- Floor of a quadcopter's frame: arms and electronics lie on it, the battery cage hangs below. Datum: its centre, nose toward -y.
- Four arms, 18 mm wide, lie along the diagonals. M3 fasteners hold each at 62, 105 and 140 mm from the centre. The same fasteners clamp a 3 mm aluminium deck on top of the arms, 18 mm above the plate.
- At 203 mm on each diagonal a 7.95 mm leg spigot comes up through the plate.
- A circuit board stands on M3 points on a 45 mm square.
- The cage takes eight M3 screws with 6.9 mm flanges at x ±55, y -78, 0, 78 and 153. Its insert heads are 5.5 mm across. Its cable collar, 63.2 x 17.2 mm, comes up at y -87.5.
- The cover's rim lies 100 mm ahead, 106 beside and 120 behind the centre, and runs out along the arms to 216 mm. The belly below is 134 mm wide, from y -141 to 161, and its front corners have a 24 mm radius.
- Loads: 20 N up at each arm, 360 mm out; 318 N down from the cage in a hard landing.
- Electronics above need air. 150 a year.

The plate has to tie four arms together and close the belly's top, and it is large: about 326 mm each way. Every millimetre of thickness would weigh heavily, so I take 1.2 mm 6061 sheet. The deck allows that, as it shares the arms' bending. A thrust of 20 N at 360 mm makes 7200 N mm at the centre; plate and deck, 20.1 mm apart between their middles, take it as a pull and a push of 358 N. Over an arm's width less a 3 mm hole, 18 mm², that is 20 MPa in the plate. In the hard landing I estimate 200 MPa beside the cage's screws, against a yield of 240. That is thin, and a drop test must confirm it.

It is flat, so a laser cuts it without tooling. The outline follows the cover's rim 1 mm outside it. A tongue at the nose and a 136 mm wide tail close the belly. At its two front corners the belly's wall stands out by up to 1.4 mm, but the tongue still reaches the wall's inner edge.

The sixteen 3 mm holes are for clinched studs, drilled in a jig, as clinching needs holes true to size. The cage's holes are 4.2 mm, to absorb its tolerance. The 5.5 mm insert heads still span them, so the screws clamp metal. The spigots get 9 mm holes, since the arms and not the plate locate them. The 64 x 18 mm hatch clears the collar by 0.4 mm all round. Six slots, 44 x 4 mm, lie outside the belly and let air in.

The part in FreeCAD (millimetres):

```python
"""Base plate."""

import math
import FreeCAD as App
import Part
from FreeCAD import Vector

SIDES = (-1, 1)
DIAGONAL = math.sqrt(0.5)
M3 = 3
M3_LOOSE = 4.2
LEG_R = 203
PLATE_T = 1.2
ARM_STUDS = (62, 105, 140)
MOUTH_R, MOUTH_W, MOUTH_H, STUB_R = 216, 13.7, 22, 192
MOUTH_LEAN, MOUTH_BLEND = 1.1, 4
NOSE_RIBS = [(0, 100, 13, 34, 9), (26, 104, 16, 33, 9), (52, 106, 11, 30, 9), (78, 118, 7, 27, 7), (100, 123, 2, 24, 4)]
FLANK_RIBS = [(0, 106, 18, 35, 24), (26, 106, 18, 35, 24), (52, 112, 13, 31, 18), (78, 118, 7, 27, 10), (100, 123, 2, 24, 5)]
TAIL_RIBS = [(0, 120, 15, 31, 16), (26, 120, 15, 31, 16), (52, 121, 11, 27, 14), (78, 124, 6, 24, 9), (100, 128, 2, 23, 5)]
RIDGE = [(0, 47), (42, 47), (84, 49), (114, 35), (144, 24), (178, MOUTH_H), (STUB_R, MOUTH_H)]  # R and height along an arm
PLATE_PROUD = 1
TONGUE = [(48, -141), (84, -116), (84, -100)]
TAIL_W, TAIL_Y = 136, 161
STACK_SQUARE = 45  # the standard square of M3 board holes
STACK = [(x * STACK_SQUARE / 2, y * STACK_SQUARE / 2) for x in SIDES for y in SIDES]
RING_YS, FRAME_SCREW_X, TAIL_SCREW_Y = (-78, 0, 78), 55, 153  # rows of the cage's screws, and their distance from the middle
BELLY_SCREWS = [(side * FRAME_SCREW_X, y) for y in (*RING_YS, TAIL_SCREW_Y) for side in SIDES]
HATCH, HATCH_Y, HATCH_CORNER = (64, 18), -87.5, 4  # the battery's lead with its plug, and leads from under the belly, rise through it
VENTS = [(side * x, 0) for x in (74, 83, 92) for side in SIDES]
VENT_L, VENT_W = 44, 4
SPIGOT_HOLE = 9
HOOD_CORNER = 4


def all_ribs(ribs):
    """A side's ribs, and the two where it runs into an arm's straight stub."""
    return ribs + [((r - MOUTH_W) * DIAGONAL, (r + MOUTH_W) * DIAGONAL, MOUTH_LEAN, MOUTH_H, MOUTH_BLEND) for r, _ in RIDGE[-2:]]


def rim_points(ribs, proud):
    """Seven points along half a side's rim, proud outside it, and the corner of the mouth."""
    points = []
    for step in range(7):
        row = [Vector(rib[0], rib[1], 0) for rib in all_ribs(ribs)]
        while len(row) > 2:
            row = [a + (b - a) * (step / 6) for a, b in zip(row, row[1:])]
        run = (row[1] - row[0]).normalize() if step else Vector(1, 0, 0)
        points.append(row[0] + (row[1] - row[0]) * (step / 6) + Vector(-run.y, run.x, 0) * proud)
    return points + [Vector(MOUTH_R - MOUTH_W - proud, MOUTH_R + MOUTH_W + proud, 0) * DIAGONAL]


def plate_of(edges):
    """A plate of the full thickness within a closed run of edges."""
    return Part.Face(Part.Wire(edges)).extrude(Vector(0, 0, PLATE_T))


def quarter(ribs, proud):
    """A quarter of the plate, between two arms' centre lines, whose edge lies proud outside the rim. It faces +y."""
    points = rim_points(ribs, proud)
    rim = [Vector(-p.x, p.y, 0) for p in points[:0:-1]] + points
    arcs = [Part.Arc(*rim[k:k + 3]).toShape() for k in range(1, 13, 2)]
    mouths = [Vector(side * MOUTH_R, MOUTH_R, 0) * DIAGONAL for side in SIDES]
    lines = Part.makePolygon([*rim[-2:], mouths[1], Vector(0, 0, 0), mouths[0], *rim[:2]])
    return plate_of(arcs + lines.Edges)


def rounded_plate(length, width, corner, y):
    """A plate with round corners, centred on x = 0, whose low side is at y."""
    box = Part.makeBox(length, width, PLATE_T, Vector(-length / 2, y, 0))
    return box.makeFillet(corner, [e for e in box.Edges if e.BoundBox.ZLength > PLATE_T / 2])


def slot(length, width):
    """A slot along y, centred on the origin."""
    r, h = width / 2, (length - width) / 2
    a, b, c, d = Vector(r, -h, 0), Vector(r, h, 0), Vector(-r, h, 0), Vector(-r, -h, 0)
    return plate_of([
        Part.LineSegment(a, b).toShape(),
        Part.Arc(b, Vector(0, h + r, 0), c).toShape(),
        Part.LineSegment(c, d).toShape(),
        Part.Arc(d, Vector(0, -h - r, 0), a).toShape(),
    ])


parts = []
for ribs, angle in ((TAIL_RIBS, 0), (FLANK_RIBS, 90), (NOSE_RIBS, 180), (FLANK_RIBS, 270)):
    parts.append(quarter(ribs, PLATE_PROUD).rotated(Vector(0, 0, 0), Vector(0, 0, 1), angle))
tongue = [Vector(x, y, 0) for x, y in TONGUE + [(-x, y) for x, y in TONGUE[::-1]]]
parts.append(plate_of(Part.makePolygon(tongue + tongue[:1]).Edges))
parts.append(rounded_plate(TAIL_W, TAIL_Y, HOOD_CORNER, 0))
plate = parts[0].multiFuse(parts[1:]).removeSplitter()

holes = []
for r, d in [(r, M3) for r in ARM_STUDS] + [(LEG_R, SPIGOT_HOLE)]:
    for x in SIDES:
        for y in SIDES:
            holes.append(Part.makeCylinder(d / 2, PLATE_T, Vector(x * r, y * r, 0) * DIAGONAL))
for places, d in ((STACK, M3), (BELLY_SCREWS, M3_LOOSE)):
    for x, y in places:
        holes.append(Part.makeCylinder(d / 2, PLATE_T, Vector(x, y, 0)))
holes.append(rounded_plate(*HATCH, HATCH_CORNER, HATCH_Y - HATCH[1] / 2))
for x, y in VENTS:
    holes.append(slot(VENT_L, VENT_W).translated(Vector(x, y, 0)))

result = plate.cut(holes)
Part.show(result)
```
